Each thumb stick of a drone's transmitter comes up through a round hole in the case. This piece frames the hole, keeps the stick's dome in and stops its tilt. Heights in mm from the case's face, centred on the stick.

Given:
- Hole 46.5 across. The face round it is a bowed square reaching 28.8 from the centre.
- Four holes for 2.2 mm tapping screws at (±19.5, ±19.5).
- Stick pivot at -14.5. The dome has a radius of 17.5 about it and is 33.3 across at its skirt.
- The stick must stop at 25 degrees each way, where its 15.3 mm collar, 18.2 above the pivot, meets this piece.

Needed:
- No view into the case at any tilt.
- It stands a thumb's 10 N, applied 37.5 above the pivot.
- 60,000 a year, black.

The stop decides the shape. Turned through 25 degrees, the collar's edge comes to 14.6 mm from the centre at a height of -1.2. I put the rim of a round gate there. The gate is 29 mm across at its bottom and opens by 3 degrees a side, so it releases from the mould. Its bottom edge clears the upright dome by about 0.5 mm, and the dome's 33.3 mm skirt cannot pass it. A square gate would let the stick lean further with both axes at full tilt, and the dome would uncover a slit of about 6 mm in the corner. The price of the round one is that the stick stops at 25 degrees in all, so about 18 on each axis when both are tilted alike.

The round gate alone doesn't hide the inside. The given skirt ends 72 degrees from the stick's axis, and at 25 degrees of tilt its raised edge lies 12.8 mm from the centre, which leaves a slit of about 1.7 mm. So I ask the stick's designer to run the skirt down to 84 degrees, which makes it 34.8 mm across. Its raised edge then lies 15.0 mm from the centre, hidden from above behind the gate's 14.5. Only with that skirt is the need met. The skirt's lowered edge comes to 5.7 mm below the pivot, 1.3 mm above the circuit board, so taller parts must stay out from under it.

To bring the gate that low, the middle is a dish 44 mm across, with its floor 2.4 mm below the case's face. A raised lip round the gate stiffens the edge that takes the thumb's push, roughly 10 x 37.5/18.2 = 21 N.

Outside the dish a 1.8 mm plate with bowed sides lies on the face and carries the four screw holes. Black ABS, injection moulded, needs no paint.

The part in CadQuery (millimetres):

```python
"""Stick bezel. z = 0 lies 45 mm below the case's face."""

import math
import cadquery as cq

CLEAR_D = 2.5
STICK_PAD_Z = 45
BEZEL = 27.3
BEZEL_T = 1.8
BEZEL_SCREW = 19.5
DISH_D = 44
DISH_FLOOR = 42.6
GATE_D = 29


def tan(degrees):
    return math.tan(math.radians(degrees))


def pin(d, tip, root, draft):
    """A boss or cored hole along z: d across at its tip, wider toward its root."""
    wide = d / 2 + abs(root - tip) * tan(draft)
    return spun([(0, tip), (d / 2, tip), (wide, root), (0, root)])


def spun(points):
    """A (radius, z) outline revolved about z."""
    return cq.Workplane("XZ").polyline(points).close().revolve(360, (0, 0, 0), (0, 1, 0))


def barrel_square(half, z, thickness):
    """A plate with bowed sides and round corners."""
    corner = half - 3.2
    return (
        cq.Workplane("XY", origin=(0, 0, z))
        .moveTo(corner, -corner)
        .threePointArc((half, 0), (corner, corner))
        .threePointArc((0, half), (-corner, corner))
        .threePointArc((-half, 0), (-corner, -corner))
        .threePointArc((0, -half), (corner, -corner))
        .close()
        .extrude(thickness)
        .edges("|Z")
        .fillet(half - 22.5)
    )


GATE_LOW, GATE_TOP, GATE_DRAFT = DISH_FLOOR - 1.5, DISH_FLOOR + 1.2, 3

top, rim = STICK_PAD_Z + BEZEL_T, DISH_D / 2

bezel = barrel_square(BEZEL, STICK_PAD_Z, BEZEL_T).faces(">Z").edges().chamfer(0.5)
bezel = bezel.union(
    spun([(0, DISH_FLOOR - 1.4), (rim - 2.8, DISH_FLOOR - 1.4), (rim + 0.8, STICK_PAD_Z - 0.6), (rim + 0.9, STICK_PAD_Z), (0, STICK_PAD_Z)])
)
bezel = bezel.cut(
    spun([(0, DISH_FLOOR), (rim - 3.6, DISH_FLOOR), (rim - 0.8, STICK_PAD_Z + 0.4), (rim, top), (0, top)])
)
bezel = bezel.union(pin(GATE_D + 2.3, GATE_TOP, DISH_FLOOR - 0.5, 5))
bezel = bezel.cut(pin(GATE_D, GATE_LOW, top, GATE_DRAFT))  # round, so that the stick stops at the same tilt in every direction

screws = (
    cq.Workplane("XY", origin=(0, 0, STICK_PAD_Z))
    .rarray(2 * BEZEL_SCREW, 2 * BEZEL_SCREW, 2, 2)
    .circle(CLEAR_D / 2)
    .extrude(BEZEL_T)
)
result = bezel.cut(screws)
```
